This plate carries the drive motor of an unmanned helicopter between two side plates. Datum: the motor's axis at the plate's underside, x across, y forward.

1. The motor (1.3 kg) stands on top. It has a 24.9 mm pilot, 3 mm deep, and four M4 threads on a 46 mm circle at 45 degrees. Its shaft passes down through the plate.
2. The side plates' inner faces are 80 mm apart. M4 screws come through their slots at y = ±18, 6 mm above the underside, and let the motor slide to tighten its belt.
3. A bearing bridge hangs below on legs at x = ±32. It needs an M4 thread at each leg's middle, and its 3 mm dowels stand 4 mm proud at (32, 6.5) and (-32, -6.5). They must line its bearing up with the motor.
4. Peak torque is 6 N m. The belt pulls rearward with about 450 N, 25 mm below the underside.

We build 100 a year.

Everything here depends on the motor's axis, so pilot bore, screw holes and dowel holes belong in one solid plate. I mill it from 6061.

It is 80 x 54 and 12 thick. That thickness leaves 4 mm of metal above and below the M4 threads in its edges, which are 9 mm deep and 36 mm apart along the belt's pull. They end well outside the motor's screw holes.

A 25 mm bore takes the pilot and lets the shaft through. The four motor holes are 4.5 mm, since the pilot does the centring.

The dowel holes are reamed 3.02 right through, for a slip fit, and lie 65 mm apart. They set the bridge's place, and the two M4 threads beside them only clamp it. These threads also run through, so the long bridge screws can use nearly all of the 12 mm.

The model, in build123d:

```python
"""Motor mount."""

from build123d import *

X = Vector(1, 0, 0)
Z = Vector(0, 0, 1)
SIDES = (1, -1)  # right, left
PITCH = {3: 0.5, 4: 0.7, 5: 0.8, 6: 1, 8: 1.25, 10: 1, 12: 1, 16: 1}  # from M10 they are fine threads, for fittings
CLEAR = {3: 3.4, 4: 4.5, 5: 5.5, 6: 6.6}
DOWEL_SLIP = 3.02
HALF_W = 40
FRAME_TAP = 9
MOTOR_PCD = 46
MOUNT_SCREWS = (-18, 18)
BRIDGE_X = 32
BRIDGE_DOWEL = 6.5
DECK_T = 12


def at(origin, z=Z, x=None):
    """A place whose own z and x point the given ways."""
    return Location(Plane(origin=Vector(origin), z_dir=z, x_dir=x))


def outline(points, plane=Plane.XY, radius=0):
    """A closed outline on a plane, with its corners rounded."""
    twice_area = sum(a[0] * b[1] - a[1] * b[0] for a, b in zip(points, [*points[1:], points[0]]))
    with BuildSketch(plane) as sketch:
        Polygon(*(points if twice_area > 0 else points[::-1]), align=None)
        if radius:
            fillet(sketch.vertices(), radius)
    return sketch.sketch


def turned(points, mode=Mode.ADD):
    """Revolves a half section (radius, z) about z."""
    return revolve(outline(points, Plane.XZ), Axis.Z, mode=mode)


def sink(places, points):
    """Cuts a turned hollow (radius, z below the face) at each place."""
    with BuildPart() as tool:
        turned(points)
    with Locations(*places):
        add(tool.part, mode=Mode.SUBTRACT)


def bored(places, d, depth, edge=0):
    """Flat-bottomed or through holes, with a lead-in."""
    mouth = [(d / 2 + edge, 0), (d / 2, -edge)] if edge else [(d / 2, 0)]
    sink(places, [(0, 0), *mouth, (d / 2, -depth), (0, -depth)])


def drilled(places, d, depth):
    """Blind holes that end in the drill's point."""
    sink(places, [(0, 0), (d / 2, 0), (d / 2, -depth), (0, -depth - 0.3 * d)])


def tapped(places, d, depth):
    """Blind threads; the core hole runs three pitches deeper."""
    bored(places, d, depth)
    drilled(places, d - PITCH[d], depth + 3 * PITCH[d])


def side_faces(spots):
    """Places (y, z) on both faces that lie on the side plates."""
    return [at((s * HALF_W, y, z), X * s) for s in SIDES for y, z in spots]


def side_taps(spots):
    tapped(side_faces(spots), 4, FRAME_TAP)


def bridge_dowels(z):
    return [Pos(s * BRIDGE_X, s * BRIDGE_DOWEL, z) for s in SIDES]


with BuildPart() as mount:
    with BuildSketch():
        RectangleRounded(2 * HALF_W, 54, 3)
        Circle(12.5, mode=Mode.SUBTRACT)  # takes the motor's pilot
        with PolarLocations(MOTOR_PCD / 2, 4, start_angle=45):
            Circle(CLEAR[4] / 2, mode=Mode.SUBTRACT)
    extrude(amount=DECK_T)
    side_taps([(y, DECK_T / 2) for y in MOUNT_SCREWS])
    bored([(s * BRIDGE_X, 0, DECK_T) for s in SIDES], 4, DECK_T)  # M4
    bored(bridge_dowels(DECK_T), DOWEL_SLIP, DECK_T)

result = mount.part
```
